Please draw the cap nut that clamps a motor's power lead. Fitters start it by hand and finish with a spanner.

Datum: the face of the hood's neck and the lead's axis. A nose with an M11 x 1 thread stands 4.4 mm out from that face. On its end sits a rubber sleeve, 9.9 mm across and 5.7 mm long when free, with a 45° cone on its outer end. The nut must shorten it by 0.7 mm when it reaches the neck, and wedge it onto the 7 mm lead, which has to stand an 80 N pull. The motor's flat top lies 7.3 mm below the axis, and the nut has to turn freely above it. It is washed down often. 100,000 a year.

I mould the nut in glass-filled PBT, thread included. It does not rust, and the load is small.

The inside follows the sleeve. The thread runs 5.6 mm deep, 1.2 past the nose, so the nut reaches the neck before the thread ends. Then comes a 10 mm chamber, and a 45 degree cone that ends 9.4 mm from the neck. That leaves 9.4 - 4.4 = 5 mm for the 5.7 mm sleeve. The neck is thus the stop, and nobody can overtighten the rubber. The mouth is 7.4 mm, 0.2 clear of the lead all round.

Outside, a collar of 13.6 mm with 30 ribs is for fingers, and a 12.6 mm hexagon for the spanner. The hexagon's corners are cut to 13.7 mm, so the nut clears the motor's top by over 0.4 mm. The mould parts between the two, and two slides form the flats. Overall length is 10.4 mm.

CAD program (CadQuery, mm):

```python
"""Gland nut."""

import math
import cadquery as cq

MOULD_DRAFT = 0.7
LEAD_IN = 0.3
GLAND_D = 11
GLAND_PITCH = 1
GLAND_NOSE_L = 4.4
GLAND_ROOT_L = 0.2
GLAND_BORE = 7.4
GLAND_SEAL_L = 5
GLAND_COLLAR_D, GLAND_COLLAR_L, GLAND_RIBS, GLAND_AF, GLAND_HEX_D, GLAND_L = 13.6, 5.4, 30, 12.6, 13.7, 10.4


def polar(radius, angle):
    return radius * math.cos(math.radians(angle)), radius * math.sin(math.radians(angle))


GLAND_CHAMBER_D, GLAND_CONE_END = GLAND_D - GLAND_PITCH, GLAND_NOSE_L + GLAND_SEAL_L
GLAND_THREAD_L = GLAND_NOSE_L + 1.2 * GLAND_PITCH


def serrated_collar():
    """The collar, whose serrations draw in towards the base by the mould draft."""
    rim = [polar(GLAND_COLLAR_D / 2 - 0.25 * (k % 2), k * 180 / GLAND_RIBS) for k in range(2 * GLAND_RIBS)]
    # every flank lies equally far from the axis, so the drafted outline is the rim scaled down
    (x0, y0), (x1, y1) = rim[:2]
    flank = (x0 * y1 - x1 * y0) / math.hypot(x1 - x0, y1 - y0)
    scale = 1 - GLAND_COLLAR_L * math.tan(math.radians(MOULD_DRAFT)) / flank
    base = [(x * scale, y * scale) for x, y in rim]
    return (
        cq.Workplane("XY")
        .polyline(base).close()
        .workplane(offset=GLAND_COLLAR_L)
        .polyline(rim).close()
        .loft(ruled=True)
    )


def nut_moulding():
    """The gland's cap nut: serrated collar and hexagon, with a cone inside that wedges the seal onto the lead."""
    hex_plane = cq.Workplane("XY").workplane(offset=GLAND_COLLAR_L)
    hex_l = GLAND_L - GLAND_COLLAR_L
    nut = (
        hex_plane.polygon(6, GLAND_AF / math.cos(math.radians(30))).extrude(hex_l, taper=MOULD_DRAFT)
        .intersect(hex_plane.circle(GLAND_HEX_D / 2).extrude(hex_l, taper=MOULD_DRAFT))
        .faces(">Z").edges().chamfer(LEAD_IN)
        .union(serrated_collar())
    )

    chamber, mouth = GLAND_CHAMBER_D / 2, GLAND_BORE / 2
    cavity = (
        cq.Workplane("XZ")
        .polyline([
            (0, 0), (GLAND_D / 2 + GLAND_ROOT_L, 0), (chamber + 0.08, GLAND_PITCH / 2 + GLAND_ROOT_L),
            (chamber, GLAND_CONE_END - chamber + mouth), (mouth, GLAND_CONE_END), (mouth, GLAND_L - LEAD_IN),
            (mouth + LEAD_IN, GLAND_L), (0, GLAND_L)])
        .close()
        .revolve(360, (0, 0), (0, 1))
    )
    nut = nut.cut(cavity)

    # a shallow slot in each flat, whose ends slope for the slides
    outer, inner = 5.2 / 2, 5.2 / 2 - 0.5 / math.tan(math.radians(25))
    slot = (
        cq.Workplane("XY", origin=(0, 0, GLAND_COLLAR_L + 0.9))
        .polyline([
            (GLAND_AF / 2 - 0.25, -inner), (GLAND_AF / 2 + 0.25, -outer),
            (GLAND_AF / 2 + 0.25, outer), (GLAND_AF / 2 - 0.25, inner)])
        .close()
        .extrude(1.4)
    )
    for k in range(6):
        nut = nut.cut(slot.rotate((0, 0, 0), (0, 0, 1), 30 + 60 * k))
    return nut


result = nut_moulding().cut(cq.Workplane("XY").circle(GLAND_D / 2).extrude(GLAND_THREAD_L))
```
